The hollow column of a table-top robot has a 58 × 66 mm hand opening at its front, and this part closes it against dust and fingers, flush with the painted column. The column narrows upward by 3.2° a side. The part lies in a recess whose floor is a cylinder of 71.7 mm radius, which leans back with the column's front, nominally 1.5 mm below its face; the recess is 89 mm wide across the chord and 95 mm high, with 4 mm corner radii, and four radial M3 threads stand at ±31° round the cylinder and ±39 mm in height from its centre. The part takes only knocks in a dry workshop, has to come off with one hex key, and is needed 500 times a year.

The part has to follow a curve and end flush, and it carries almost nothing. A flat plate won't do: over ±36° the column's face falls away by 14 mm. I cut it from 1.5 mm DC01 sheet by laser, which fills the recess's nominal depth, and roll it to a 73.2 mm outer radius. At 500 a year neither step needs a dedicated tool. As the column tapers and the plate doesn't, the plate's upper corners stand about 0.6 mm proud and its lower ones lie about 0.3 mm deep, which is no more than the casting itself may vary.

The plate is 86 mm across the chord and 92 mm high. That leaves 1.5 mm all round for paint and for the spread of a cast recess. Its corners have a 2.5 mm radius, so the gap stays even round the recess's 4 mm corners.

Four 3.4 mm holes match the threads. They are cut in the flat, so rolling turns them to point at the axis, as the screws do. Each hole's centre is 7 mm from the upper or lower edge. Paint protects the steel and matches the column.

The part in build123d (millimetres):

```python
"""Access plate."""

import functools
import math
from build123d import *

def slant(angle):
    return math.tan(math.radians(angle))


CLEARANCE = {3: 3.4, 4: 4.5, 5: 5.5, 10: 11}  # ISO 273 medium
FOOT_HEIGHT = 17
COLUMN_FOOT, COLUMN_NECK, NECK_Z = 154, 134, 197
COLUMN_LEAN = math.degrees(math.atan((COLUMN_FOOT - COLUMN_NECK) / 2 / (NECK_Z - FOOT_HEIGHT)))
CAST_FILLET = 4
ACCESS_Z, ACCESS_HEIGHT, ACCESS_ANGLE, ACCESS_SHEET, ACCESS_GAP = 85, 92, 36, 1.5, 1.5
ACCESS_RADIUS = COLUMN_FOOT / 2 - (ACCESS_Z - FOOT_HEIGHT) * slant(COLUMN_LEAN)
ACCESS_SCREW_ANGLE, ACCESS_SCREW_PITCH = 31, 78
ACCESS_HOLES = [
    Rot(0, 0, side * ACCESS_SCREW_ANGLE) * Pos(ACCESS_RADIUS, 0, way * ACCESS_SCREW_PITCH / 2) * Rot(0, 90, 0) for side in (-1, 1) for way in (-1, 1)
]


def half_section(points, radii=()):
    """The sketch for a revolve about z, through (diameter, height); radii: (index, radius) of the corners that are rounded."""
    corners = [(d / 2, z) for d, z in points]
    with BuildSketch(Plane.XZ) as section:
        with BuildLine():
            Polyline(*corners, close=True)
        make_face()
        for index, radius in radii:
            fillet(section.vertices().sort_by_distance((*corners[index], 0))[0], radius)
    return section.sketch


@functools.cache
def hole_shape(*points):
    with BuildPart() as hole:
        revolve(half_section([(0, points[0][1]), *points, *([(0, points[-1][1])] if points[-1][0] else [])]), Axis.Z)
    return hole.part


def sink(places, *points):
    with Locations(*places):
        add(hole_shape(*points), mode=Mode.SUBTRACT)


def through(places, diameter, depth):
    sink(places, (diameter, 0), (diameter, -depth))


with BuildPart() as plate:
    with BuildSketch():
        with BuildLine():
            outer = CenterArc((0, 0), ACCESS_RADIUS, -ACCESS_ANGLE, 2 * ACCESS_ANGLE)
            inner = CenterArc((0, 0), ACCESS_RADIUS - ACCESS_SHEET, -ACCESS_ANGLE, 2 * ACCESS_ANGLE)
            Line(outer @ 0, inner @ 0)
            Line(outer @ 1, inner @ 1)
        make_face()
    extrude(amount=ACCESS_HEIGHT / 2, both=True)
    fillet(plate.edges().filter_by(lambda e: abs(e.length - ACCESS_SHEET) < 0.01), CAST_FILLET - ACCESS_GAP)
    through([place * Pos(0, 0, 1) for place in ACCESS_HOLES], CLEARANCE[3], ACCESS_SHEET + 2)

result = plate.part
```
